People steer a hanging test manikin by a handhold at its head, so that they keep their hands off the painted skin. This part is one side of it; the same part turned round serves the other side. Four a year.

Measure from the head's vertical axis and its crown.
- Upper socket: 10.2 mm bore, level, 19.4 mm above the crown. Its mouth is 11 mm from the axis, and the opposite part meets this one at the middle. A set screw in the socket bears on whatever is inside.
- Lower socket: 10.2 mm bore, level, 198 mm below the crown. Its mouth is 54 mm from the axis and its bottom 38 mm.
- The ear stands 80 mm out, 114 mm below the crown. Leave 30 mm beside it for fingers.
- Stay within 150 mm of the axis.
- A hand pushes with up to 100 N.
- It must come off without disturbing the head, for a helmet.

Both sockets are level and face the same side, so one bent rod with parallel ends slides into both in a single sideways movement. I use 10 mm 304 rod, polished, because hands touch it all the time.

From the upper end the rod bends 90° at 110 mm radius, 54° at 128 and 36° at 20, which adds up to the half turn. Its centreline reaches 121 mm from the axis, and the gap beside the ear is about 34 mm. The tightest bend is twice the rod's diameter. A straight end of about 18 mm follows it and fills the lower socket.

The upper end stops 1 mm short of the middle, so the two halves do not meet before they are home. If the upper end alone took the 100 N from the rod's widest point, 156 mm away, the stress would be 15,600 / 98 = 159 MPa, still below yield.

CAD program (CadQuery, mm):

```python
"""Hoop half. Zero is on the head's axis, level with the upper socket's centreline, 19.4 above the crown; x points outward and y up."""

import math

import cadquery as cq

HOOP_ROD = 10
HOOP_SEAT = 38
COLLAR_D = 22
HOOP_START, HOOP_BENDS = 1, ((90, 110), (54, 128), (36, 20))  # from the collar, which holds the upper socket, down to the neck: angle, radius


def hoop_path():
    """From the upper socket outward and down to the lower one."""
    x, y, heading = COLLAR_D / 2, 0, 0
    path = cq.Workplane("XY").moveTo(HOOP_START, 0).lineTo(x, y)
    for turn, radius in HOOP_BENDS:
        start = math.radians(heading)
        cx, cy = x - radius * math.sin(start), y - radius * math.cos(start)
        middle, end = math.radians(heading + turn / 2), math.radians(heading + turn)
        x, y = cx + radius * math.sin(end), cy + radius * math.cos(end)
        path = path.threePointArc(
            (cx + radius * math.sin(middle), cy + radius * math.cos(middle)), (x, y)
        )
        heading += turn
    return path.lineTo(HOOP_SEAT, y).wire().val()


result = (
    cq.Workplane("YZ", origin=(HOOP_START, 0, 0))
    .circle(HOOP_ROD / 2)
    .sweep(hoop_path())
)
```
